Ahead of each aileron on a drone, the wing's upper and lower ASA skins need tying together and closing off. The piece stands parallel to the hinge line between two ribs 785.4 mm apart. Measured 9.5 mm ahead of that line, the room between the skins is 21.1 mm high at the inner rib and 13.6 mm at the outer, narrowing evenly. A fabric hinge is bonded under the upper skin and reaches 7.5 mm ahead of the line; keep off it. The aileron and its pushrod load the hinge by up to 100 N. Temperatures may swing by 30 K. The yearly need is 300.

Length is the difficulty. Over 785 mm and 30 K an ASA skin grows about 2 mm, while plywood would hardly move and would shear its glue. So the web is ASA as well, laser cut from 3 mm sheet.

It is a plain tapered strip, 785.1 mm long, 21.0 mm high at the inner end and 13.5 mm at the outer. That leaves about 0.15 mm for glue at each end and, along the rear face, 0.05 to 0.07 mm at each skin. The height is taken at that face, where the wing is thinner, so the square-cut edges fit without a bevel. Toward the front face the gaps open to about 0.5 mm above and 0.3 mm below, so the glue must be a gap-filling one.

The rear face stands 9.5 mm ahead of the hinge line, 2 mm clear of the fabric. Spread along the web, 100 N is about 0.13 N per mm. The pushrod pulls at one place, but nearly fore and aft: the fabric leads that pull into the upper skin, and the foam core bonded between the skins ahead of the web keeps it from bending the web. Even if all 100 N pressed up or down on 20 mm of the 3 mm web, that would be only 1.7 MPa, against about 40 MPa that ASA bears, so it needs no flange or stiffener.

CAD program (build123d, mm):

```python
"""Aileron web, lying flat. In the left wing x runs outward from its inner end, y up from where the skins part, and z ahead from its middle plane."""

import math
from build123d import *

GLUE = 0.15  # bond line between a skin and its frame
RIM = GLUE / 2  # a formed shell stops this short of its seam
PLY = 3
DECK_PLY = 6
SKIN = 1
EDGE = 0.7  # each skin's height at the trailing edge
STRAIGHT, HINGE = 0.7, 0.75  # parts of the chord: where the section runs straight, and the hinge line
WING_NOSE, CHORD, TIP_NOSE, TIP_CHORD = 612, 330, 398, 160
JOINT_Y, HALF_SPAN, TIP_CAP = 540, 1650, 24
WING_UP, WING_DOWN = 0.08, 0.045  # the section above and below its chord, as parts of it
AILERON, AILERON_SERVO = (680, 1450), 1000
TAPE = 0.5
HINGE_GAP = 1
END_GAP = 2.5
WEB_AHEAD, TRAY_BACK = 11, 9  # hinge web ahead of the hinge, and a surface's tray behind it
HORN_ROOT = (-40, -16)  # behind the hinge
HORN_HOLE, HORN_T, ARM, LINK, BALL_W = (-8, -27), 2, 18, 17, 3.5
HORN_RIB_Y = -BALL_W - HORN_T - DECK_PLY / 2
SERVO = (30, 32, 10)
SERVO_LUGS = ((-10.5, -13), (25.5, -13), (7.5, -42.5))
COVER, COVER_AT, COVER_T, COVER_SCREWS, COVER_SUNK = (66, 64), (7, -22), 1.5, (58, 56), 0.9
SERVO_BAY = (-60, 16)  # faces of the ribs on each side of a servo, from its pushrod
HIGH = (Align.CENTER, Align.CENTER, Align.MAX)
UPRIGHT = Location(Plane.XZ)  # a rib: its x along the chord, its y up


def curve(points):
    return Edge.make_spline([Vector(p) for p in points], parameters=list(range(len(points))))


def closed(*edges):
    """A face bounded by these edges in turn, with straight lines across the gaps."""
    gaps = [(a @ 1, b @ 0) for a, b in zip(edges, edges[1:] + edges[:1])]
    ring = []
    for edge, (a, b) in zip(edges, gaps):
        ring += [edge] + ([Edge.make_line(a, b)] if (a - b).length > 1e-5 else [])
    return Face(Wire(ring))


def prism(sketch, low, high, plane=Plane.XY):
    """A sketch on that plane, drawn out from low to high along its normal."""
    with BuildPart() as body:
        extrude(plane.offset(low).location * sketch, amount=high - low, dir=plane.z_dir)
    return body.part


def plate(sketch, thickness):
    """A flat piece, about its middle plane."""
    return prism(sketch, -thickness / 2, thickness / 2)


def grid(dx, dy, x=0, y=0):
    return [(x + i * dx / 2, y + j * dy / 2) for i in (-1, 1) for j in (-1, 1)]


def facing(origin, way):
    """A place whose z points that way."""
    way = Vector(way).normalized()
    return Location(Plane(origin, x_dir=(0, 1, 0) if abs(way.X) > 0.9 else Vector(1, 0, 0) - way * way.X, z_dir=way))


def fullness(u):
    """The section's height at u of the chord, as a part of its greatest."""
    if u < 0.3:
        return (0.2969 * math.sqrt(u) - 0.126 * u - 0.3516 * u**2 + 0.2843 * u**3 - 0.1015 * u**4) * 9.997
    return 1 - 2.5 * (u - 0.3) ** 2 if u < STRAIGHT else 2 * (1 - u)


class Panel:
    """A straight-tapered surface: chord along -x, span along y, its skins parting at z = 0."""

    def __init__(self, ends, datum, nose, sweep, chord, taper, up, down):
        self.ends, self.datum, self.sweep, self.taper = ends, datum, sweep, taper
        self.root_nose, self.root_chord, self.ratio = nose, chord, {1: up, -1: down}

    def nose(self, y):
        return self.root_nose - self.sweep * (y - self.datum)

    def chord(self, y):
        return self.root_chord - self.taper * (y - self.datum)

    def part_of_chord(self, x, y):
        return (self.nose(y) - x) / self.chord(y)

    def point(self, y, u, side, inset=0):
        """On the upper (1) or lower (-1) surface, or that far under it."""

        def outer(v):
            lift = EDGE * (1 - max(1 - v / STRAIGHT, 0) ** 2)
            return Vector(self.nose(y) - v * self.chord(y), y, side * (self.ratio[side] * self.chord(y) * fullness(v) + lift))

        run = (outer(u + 1e-5) - outer(u - 1e-5)).normalized() if u else Vector(0, 0, side)
        return outer(u) - Vector(run.Z, 0, -run.X) * (side * inset)

    def runout(self, y, side, inset):
        """Where the surface at that depth meets the parting plane."""
        return 1 + self.point(y, 1, side, inset).Z / (2 * side * self.ratio[side] * self.chord(y))

    def flank(self, y, side, inset=0, to=1, back=False, place=lambda p: p):
        points = [place(self.point(y, min(to, STRAIGHT) * (k / 18) ** 2, side, inset)) for k in range(19)]
        tail = [points[-1], place(self.point(y, to, side, inset))]
        edges = [curve(points[::-1] if back else points)]
        if to > STRAIGHT:
            edges.append(Edge.make_line(*(tail[::-1] if back else tail)))
        return edges[::-1] if back else edges

    def section(self, y, inset=0, to=1, place=lambda p: p):
        return closed(*self.flank(y, 1, inset, to, place=place), *self.flank(y, -1, inset, to, True, place))

    def skin(self, side):
        """One formed skin, before it is trimmed."""
        faces = []
        for y in (self.ends[0] + RIM, self.ends[1] - RIM):
            edge = self.point(y, 1, side)
            inner = self.flank(y, side, SKIN, self.runout(y, side, SKIN), back=True)
            faces.append(closed(*self.flank(y, side), Edge.make_line(edge, (edge.X, y, 0)), *inner))
        with BuildPart() as body:
            loft(faces, ruled=True)
            split(bisect_by=Plane((0, 0, side * RIM), z_dir=(0, 0, side)))
        return body.part

    def rib_outline(self, y, thickness, end=None):
        """What fits between the skins on both faces of a rib; end: the x where it is cut off."""
        small = y + thickness / 2 if self.taper else y
        inset = SKIN + GLUE + (0 if self.taper else self.sweep * thickness / 2 * 0.4)
        to = 0.9 if end is None else self.part_of_chord(end, small)
        return self.section(small, inset, to, lambda p: Vector(p.X, p.Z))


OUTER_SPAN = HALF_SPAN - JOINT_Y
OUTER = Panel((JOINT_Y, HALF_SPAN - TIP_CAP), JOINT_Y, WING_NOSE, (WING_NOSE - TIP_NOSE) / OUTER_SPAN, CHORD, (CHORD - TIP_CHORD) / OUTER_SPAN, WING_UP, WING_DOWN)
HINGE_SWEEP = OUTER.sweep - HINGE * OUTER.taper  # how far the hinge line runs aft for each mm of span
SWEPT = Vector(-HINGE_SWEEP, 1, 0).normalized()


class Control:
    """A hinged surface with its servo and linkage, in its panel's coordinates."""

    def __init__(self, panel, ends, rod_y, reach, rod, up, down, stands, lip):
        self.panel, self.ends, self.rod_y, self.rod, self.lip = panel, ends, rod_y, rod, lip
        self.up, self.down, self.stands = up, down, stands
        on_skin = panel.point(rod_y, HINGE, 1)
        along = (panel.point(rod_y + 1, HINGE, 1) - on_skin).normalized()
        normal = along.cross(panel.point(rod_y, 1, 1) - on_skin).normalized()
        origin = on_skin - normal * (SKIN + TAPE / 2)
        self.hinge = Location(Plane(origin, x_dir=along.cross(normal), z_dir=normal))  # y is the hinge axis
        self.surface = self.hinge * Rot(0, stands, 0)
        spot = origin + Vector(SWEPT.Y, -SWEPT.X, 0) * (reach + COVER_AT[0])
        u = panel.part_of_chord(spot.X, spot.Y)
        middle = panel.point(spot.Y, u, -1)
        inward = (panel.point(spot.Y, u - 0.12, -1) - panel.point(spot.Y, u + 0.12, -1)).cross(along).normalized()
        forward = along.cross(inward)
        axis = middle - forward * COVER_AT[0] + inward * (COVER_SUNK + COVER_T + SERVO[2] / 2)
        self.servo = Location(Plane(axis - along * (axis - origin).dot(along), x_dir=forward, z_dir=inward))  # y is the servo's axis

    def hinge_x(self, y):
        return self.panel.point(y, HINGE, 1).X

    def linkage(self, angle):
        """The arm's angle, and the two ball centres, in the hinge's coordinates."""
        centre = (self.hinge.inverse() * self.servo).position
        horn = (Rot(0, angle, 0) * Pos(HORN_HOLE[0], 0, HORN_HOLE[1])).position
        gap = horn - centre
        opening = math.acos((ARM**2 + gap.length**2 - self.rod**2) / (2 * ARM * gap.length))
        turn = math.degrees(math.atan2(-gap.X, -gap.Z) - opening)
        return turn, centre + (Rot(0, turn, 0) * Pos(0, 0, -ARM)).position, horn

    def skin_trim(self, side):
        """What is routed out of a skin: the surface's bay, and underneath the servo's cover."""
        ahead = HINGE_GAP / 2 if side > 0 else self.lip
        ends = (self.ends[0] - END_GAP, self.ends[1] + END_GAP)
        ends = [y if self.panel.ends[0] + 10 < y < self.panel.ends[1] - 10 else y + 100 * way for y, way in zip(ends, (-1, 1))]
        with BuildSketch() as trim:
            Polygon(*[(self.hinge_x(y) + dx, y) for y, dx in ((ends[0], ahead), (ends[1], ahead), (ends[1], -150), (ends[0], -150))], align=None)
            fillet(trim.vertices(), 1.6)
            if side < 0:
                middle = (self.servo * Pos(*COVER_AT, -SERVO[2] / 2 - COVER_T)).position
                with Locations((middle.X, middle.Y)):
                    RectangleRounded(COVER[0] + 1, COVER[1] + 1, 4.5, rotation=math.degrees(math.atan(HINGE_SWEEP)))
        return trim.sketch

    def end_y(self, k, x):
        """The surface's root (0) or tip (1) edge, which runs with the airflow, in the hinge's coordinates."""
        plane = Plane(self.hinge)
        return (self.ends[k] - plane.origin.Y - plane.x_dir.Y * x) / plane.y_dir.Y

    def lower_z(self, x, y):
        """The panel's lower surface, in the hinge's coordinates."""
        a, b, c = ((self.hinge.inverse() * Pos(self.panel.point(at, u, -1))).position for at, u in ((self.ends[0], HINGE), (self.ends[0], 1), (self.ends[1], 1)))
        n = (b - a).cross(c - a)
        return a.Z - (n.X * (x - a.X) + n.Y * (y - a.Y)) / n.Z

    def top_outline(self):
        edge = [(self.hinge.inverse() * Pos(self.panel.point(y, 1, 1))).position for y in self.ends]
        with BuildSketch() as outline:
            Polygon((-HINGE_GAP / 2, self.end_y(0, 0)), (-HINGE_GAP / 2, self.end_y(1, 0)), *[(p.X, p.Y) for p in edge[::-1]], align=None)
        return outline.sketch

    def tray_body(self, inset, over):
        """The tray under the top skin, solid, carried on that far over its rim."""
        top, y = TAPE / 2 + over, self.end_y(0, 0)
        root = Vector(0, y, self.lower_z(0, y))
        floor = Vector(root.Z - self.lower_z(1, y), root.Z - self.lower_z(0, y + 1), 1).normalized()
        with BuildPart() as body:
            with Locations((0, (self.end_y(0, 0) + self.end_y(1, 0)) / 2, top)):
                Box(400, self.ends[1] - self.ends[0] + 100, 60, align=HIGH)
            walls = [(root, floor), (Vector(-TRAY_BACK, 0, 0), Vector(-1, 0, 0.18))]
            walls += [(Vector(0, self.end_y(k, 0), 0), Vector(way * (self.end_y(k, 0) - self.end_y(k, 1)), way, 0.1)) for k, way in ((0, 1), (1, -1))]
            for point, inward in walls:
                split(bisect_by=Plane(point + inward.normalized() * inset, z_dir=inward))
            fillet([e for e in body.edges() if e.center().Z < top - 0.01], 2.4 - inset)
        return body.part

    def tray_trim(self):
        """The horn's slot, and the rear edge where it would run out thinner than half the skin."""
        level, ys = TAPE / 2 - RIM - SKIN / 2, (self.end_y(0, 0) - 40, self.end_y(1, 0) + 40)
        edge = [((level - self.lower_z(0, y)) / (self.lower_z(1, y) - self.lower_z(0, y)), y) for y in ys]
        with BuildSketch() as trim:
            with Locations((sum(HORN_ROOT) / 2, -BALL_W - HORN_T / 2)):
                SlotCenterToCenter(HORN_ROOT[1] - HORN_ROOT[0], HORN_T + 0.4)
            Polygon(*edge, *[(x - 80, y) for x, y in edge[::-1]], align=None)
        return trim.sketch

    def horn_rib(self):
        """A wedge beside the horn's root, which leads its moment into both skins."""
        rear, front = HORN_ROOT
        with BuildSketch() as wedge:
            Polygon((front, TAPE / 2), (rear, TAPE / 2), *[(x, self.lower_z(x, HORN_RIB_Y) + SKIN + GLUE) for x in (rear, front)], align=None)
        return plate(wedge.sketch, DECK_PLY)

    def tray_blank(self):
        with BuildPart() as tray:
            add(self.tray_body(0, 3))
            add(self.tray_body(SKIN, 4), mode=Mode.SUBTRACT)
            split(bisect_by=Plane.XY.offset(TAPE / 2 - RIM), keep=Keep.BOTTOM)
        return tray.part

    def tape_length(self):
        return round(self.end_y(1, 0) - self.end_y(0, 0)) - 12

    def tape_place(self):
        return self.hinge * Pos(0, (self.end_y(0, 0) + self.end_y(1, 0)) / 2, 0)

    def web_place(self, y):
        return Location(Plane((self.hinge_x(y) + WEB_AHEAD, y, 0), x_dir=SWEPT, z_dir=(SWEPT.Y, -SWEPT.X, 0)))

    def web_outline(self, first, last):
        corners = []
        for y, side in ((first, -1), (last, -1), (last, 1), (first, 1)):
            u = self.panel.part_of_chord(self.hinge_x(y) + WEB_AHEAD - PLY / 2, y)
            corners.append(((y - first) / SWEPT.Y, self.panel.point(y, u, side, SKIN + GLUE / 2).Z))
        with BuildSketch() as outline:
            Polygon(*corners, align=None)
        return outline.sketch

    def rib_end(self, y):
        return self.hinge_x(y) + WEB_AHEAD + PLY / 2 + 0.15

    def servo_ribs(self):
        return [self.servo.position.Y + face + way * PLY / 2 for face, way in zip(SERVO_BAY, (-1, 1))]

    def places(self):
        """Where the parts of the linkage stand."""
        turn, near, far = self.linkage(self.stands)
        centre = (self.hinge.inverse() * self.servo).position
        rod = self.hinge * Location(Plane(near, x_dir=Vector(0, 1, 0).cross(far - near), z_dir=far - near))
        balls = [self.hinge * facing(p, (0, 1, 0)) for p in (near, far)]
        under = self.servo * Pos(0, 0, -SERVO[2] / 2 - COVER_T) * Rot(180, 0, 0)
        return {
            "case": [self.servo],
            "arm": [self.hinge * Pos(centre) * Rot(0, turn, 0)],
            "cover": [self.servo * Pos(0, 0, -(SERVO[2] + COVER_T) / 2)],
            "frame": [self.servo * Pos(0, 0, (PLY - SERVO[2]) / 2)],
            "servo screws": [under * Pos(x, -y) for x, y in SERVO_LUGS],
            "cover screws": [under * Pos(x, -y) for x, y in grid(*COVER_SCREWS, *COVER_AT)],
            "horn": [self.surface * Pos(0, -BALL_W - HORN_T / 2, 0) * UPRIGHT],
            "horn rib": [self.surface * Pos(0, HORN_RIB_Y, 0) * UPRIGHT],
            "rod nuts": [rod * Pos(0, 0, LINK), rod * Pos(0, 0, self.rod - LINK) * Rot(0, 180, 0)],
            "rod": [rod * Pos(0, 0, 10)],
            "links": [rod, rod * Pos(0, 0, self.rod) * Rot(0, 180, 0)],
            "balls": balls,
            "ball screws": [b * Pos(0, 0, 2.5) for b in balls],
        }


AILERONS = Control(OUTER, AILERON, AILERON_SERVO, reach=96, rod=100, up=22, down=28, stands=15, lip=4)
AILERON_RIBS = (AILERON[0] - 8, AILERON[1] + 8)
AILERON_WEB = (AILERON_RIBS[0] + PLY / 2 + 0.15, AILERON_RIBS[1] - PLY / 2 - 0.15)
sketch = AILERONS.web_outline(*AILERON_WEB)
thickness = PLY

result = prism(sketch, -thickness / 2, thickness / 2)
```
